A robot's head tilts on a yoke, and the slot in its underside and back must stay closed so that no finger or 6 mm ball gets in; this part closes the rear half, and a front part meets it in the vertical plane of the tilt axis. Measured from that axis, the slot's edge runs at 53.5 mm radius, is 59 mm wide, and reaches 132° round from straight down, rising by 17° more at the lower stop. The yoke that carries this part is 52 mm wide and 40 mm deep, with a 10 mm thick base whose underside is 42 mm below the axis, on a 48 mm spindle head; the fixed neck tube ends 45 mm below, and cables rise inside the yoke. Close to the yoke's right side, the tilt gear's guard turns with the head; in the rear half it reaches 30.5 mm from the axis. Fifty a year, in view, wiped with disinfectant.

Only a surface round the tilt axis keeps the same gap at every angle, so the shield is half a drum: 52 mm radius and 56 mm wide, which leaves 1.5 mm all round. It runs from straight down to 152°, past the 149° that the slot's edge reaches at the stop.

It is printed in resin and painted, since 50 a year of a closed, curved shape don't pay for a mould. Wall and sides are about 2 mm thick. The sides are open inside a 32 mm radius, for the axle and its neighbours.

Below, the shield ends 44 mm under the axis, 1 mm above the neck tube, in a solid foot that rests against the yoke's base. Two M3 screws, 42 mm apart, hold it; their heads sit in bores, 10 mm behind the yoke. A 49 mm recess clears the spindle's head, and 0.1 mm is left off at the joint with the front part.

The part in FreeCAD (millimetres):

```python
"""Rear shield. The origin is the middle of the underside of the yoke's base, 42 below the tilt axis; y points backward and z up.

NECK_TOP, YOKE_Z, TILT_Z and SHIELD_Z are heights above the floor the robot stands on.
"""

import FreeCAD as App
import Part
from FreeCAD import Vector
from math import cos, radians, sin, sqrt

CLEAR = {3: 3.4, 4: 4.5, 5: 5.5, 6: 6.6, 8: 9.0}
LEAD_IN = 0.5
SIDES = (-1, 1)  # left, right
NECK_TOP = 1140
SPINDLE_D = 48
YOKE_Z, TILT_Z = 1143, 1185
YOKE_W = 52
YOKE_R = 20
YOKE_BASE = 10
SHIELD_R = 52
SHIELD_W = 56
SHIELD_WALL = 2
SHIELD_EYE = 32
SHIELD_Z, SHIELD_PLAY = NECK_TOP + 1, 0.2
REAR_SHIELD_END = 152
SHIELD_SCREWS = (42, 5)
SHIELD_SEAT = 10

YOKE_AXIS = TILT_Z - YOKE_Z
end = radians(270 + REAR_SHIELD_END)
floor = SHIELD_Z - YOKE_Z
seam = SHIELD_PLAY / 2

# Side profile, from the seam round to the upper end
x = -SHIELD_W / 2
seam_bottom = Vector(x, seam, floor)
outer_bottom = Vector(x, sqrt(SHIELD_R**2 - (YOKE_AXIS - floor)**2), floor)
outer_end = Vector(x, SHIELD_R * cos(end), YOKE_AXIS + SHIELD_R * sin(end))
eye_end = Vector(x, SHIELD_EYE * cos(end), YOKE_AXIS + SHIELD_EYE * sin(end))
seam_top = Vector(x, seam, YOKE_AXIS - sqrt(SHIELD_EYE**2 - seam**2))
profile = Part.Wire([
    Part.LineSegment(seam_bottom, outer_bottom).toShape(),
    Part.Arc(outer_bottom, Vector(x, SHIELD_R, YOKE_AXIS), outer_end).toShape(),
    Part.LineSegment(outer_end, eye_end).toShape(),
    Part.Arc(eye_end, Vector(x, SHIELD_EYE, YOKE_AXIS), seam_top).toShape(),
    Part.LineSegment(seam_top, seam_bottom).toShape(),
])
shield = Part.Face(profile).extrude(Vector(SHIELD_W, 0, 0))

# Room for the yoke
shield = shield.cut(Part.makeBox(
    YOKE_W + 2 * SHIELD_PLAY, 2 * YOKE_R, 2 * YOKE_AXIS,
    Vector(-YOKE_W / 2 - SHIELD_PLAY, -YOKE_R, -YOKE_AXIS)))

# Hollow between the side walls, above the base
x = -SHIELD_W / 2 + SHIELD_WALL
inner_r = SHIELD_R - SHIELD_WALL
half = sqrt(inner_r**2 - (YOKE_AXIS - YOKE_BASE)**2)
left, right = Vector(x, -half, YOKE_BASE), Vector(x, half, YOKE_BASE)
hollow = Part.Wire([
    Part.Arc(right, Vector(x, 0, YOKE_AXIS + inner_r), left).toShape(),
    Part.LineSegment(left, right).toShape(),
])
shield = shield.cut(Part.Face(hollow).extrude(Vector(SHIELD_W - 2 * SHIELD_WALL, 0, 0)))

# Clearance round the spindle
shield = shield.cut(Part.makeCylinder((SPINDLE_D + 1) / 2, YOKE_BASE, Vector(0, 0, LEAD_IN - YOKE_BASE)))

# Screw holes, with room for the heads
for s in SIDES:
    place = Vector(s * SHIELD_SCREWS[0] / 2, YOKE_R, SHIELD_SCREWS[1])
    seat = place + Vector(0, SHIELD_SEAT, 0)
    shield = shield.cut(Part.makeCylinder(CLEAR[3] / 2, SHIELD_SEAT, place, Vector(0, 1, 0)))
    shield = shield.cut(Part.makeCylinder(3, SHIELD_R - YOKE_R, seat, Vector(0, 1, 0)))

result = shield.removeSplitter()
Part.show(result)
```
